- Two of these serve each robot arm, one in the shoulder and one in the upper arm. Each holds the wire bundle at two points beside a joint, so that the coil round the joint has fixed ends.
- Datum: the centre of a round 71 mm window in a flat, milled aluminium cheek. The metal round the window may be tapped.
- First tie: on the outside of the cheek, 56 mm from the datum toward the joint. The bundle runs along the cheek. Here the cheek has a cast pocket, at least 11 mm deep, which reaches at least from 47 to 75 mm from the datum.
- Second tie: 30 mm inward of the cheek's face. The bundle runs square to the cheek, its centre 16 to 19 mm from the datum, away from the joint.
- A motor's back stands in the window's line, 60 mm or more inward.
- The bundle is about 11 mm thick. Allow for a tug of 20 N. Dry inside.
- Need: 12,000 a year.

Both ties can sit on one strip: flat toward the joint, and bent inward through the window at its other end. At 12,000 a year I stamp it from 1.5 mm DC01 steel, bend it once and zinc plate it.

A crossbar 11 mm wide spans the window's edge and takes two M3 screws, 56 mm apart. They lie 39.5 mm from the window's centre, so 4 mm outside its rim.

The strip is 14 mm wide. The outer finger runs to 64 mm from the centre and the inner one reaches 38 mm deep, 22 mm short of the motor. Both are notched to 10 mm where the tie goes, and the full width beyond stops it from slipping off. The outer tie passes under its finger through the cheek's pocket.

The flat strip is loaded worst, where it leaves the crossbar. A slanting tug of 20 N acts up to 51 mm from there, which on 14 × 1.5 mm gives 194 MPa. That may be above this steel's yield, so a pull test must decide. The single bend is square, on a radius of one thickness.

The part in CadQuery (millimetres):

```python
"""Cable bracket."""

import math
import cadquery as cq

CLEAR = {2: 2.4, 2.5: 2.9, 3: 3.4, 4: 4.5, 5: 5.5, 6: 6.6, 8: 9, 10: 11}


def polar(r, angle, at=(0, 0)):
    return at[0] + r * math.cos(math.radians(angle)), at[1] + r * math.sin(math.radians(angle))


def ring(d, n, first=0, at=(0, 0)):
    return [polar(d / 2, first + 360 * k / n, at) for k in range(n)]


PLATE_PCD = 79  # a circle of four screw places round the window; the bracket uses two
PLATE_SCREWS = ring(PLATE_PCD, 4, 45)
BRACKET_SCREWS = PLATE_SCREWS[1:3]


def tie_neck(x, half, y=0):
    """The corners of a notch that keeps a cable tie in place, on a finger's -y edge."""
    return [(x - 3.5, y - half), (x - 2.5, y - half + 2), (x + 2.5, y - half + 2), (x + 3.5, y - half)]


THIN = 1.5
OUTER_TIE, BRACKET_BEND, INNER_TIE = -56, 8, 30  # ties: along the cheek, and inward of it

x, y = BRACKET_SCREWS[0]

# The finger, bent down with an inner radius of THIN
finger = (
    cq.Workplane("XZ")
    .moveTo(OUTER_TIE - 8, 0)
    .lineTo(BRACKET_BEND, 0)
    .tangentArcPoint((BRACKET_BEND + THIN, -THIN), relative=False)
    .lineTo(BRACKET_BEND + THIN, -INNER_TIE - 8)
    .lineTo(BRACKET_BEND + 2 * THIN, -INNER_TIE - 8)
    .lineTo(BRACKET_BEND + 2 * THIN, -THIN)
    .tangentArcPoint((BRACKET_BEND, THIN), relative=False)
    .lineTo(OUTER_TIE - 8, THIN)
    .close()
    .extrude(7, both=True)
)

# The ears that take the screws
ears = cq.Workplane("XY").center(x, 0).rect(11, 2 * (y + 5.5)).extrude(THIN)
bracket = (
    finger.union(ears)
    .edges("|Z and (<Y or >Y)")
    .fillet(5)
    .edges("|Z")
    .edges(cq.selectors.BoxSelector((x - 6, -8, 0), (x + 6, 8, THIN)))
    .fillet(3)
)
screws = cq.Workplane("XY").pushPoints(BRACKET_SCREWS).circle(CLEAR[3] / 2).extrude(THIN)

# The notches for the cable ties
outer_notches = (
    cq.Workplane("XY")
    .polyline(tie_neck(OUTER_TIE, 7))
    .close()
    .extrude(THIN)
    .mirror("XZ", union=True)
)
inward = cq.Plane(origin=(BRACKET_BEND + THIN, 0, 0), xDir=(0, 0, -1), normal=(1, 0, 0))
inner_notches = (
    cq.Workplane(inward)
    .polyline(tie_neck(INNER_TIE, 7))
    .close()
    .extrude(THIN)
    .mirror("XZ", union=True)
)

result = (
    bracket.cut(screws)
    .cut(outer_notches)
    .cut(inner_notches)
    .edges("|Z")
    .filter(lambda e: e.Center().x < OUTER_TIE + 6)
    .fillet(1)
    .edges("|X")
    .filter(lambda e: e.Center().z < -INNER_TIE + 6)
    .fillet(1)
)
```
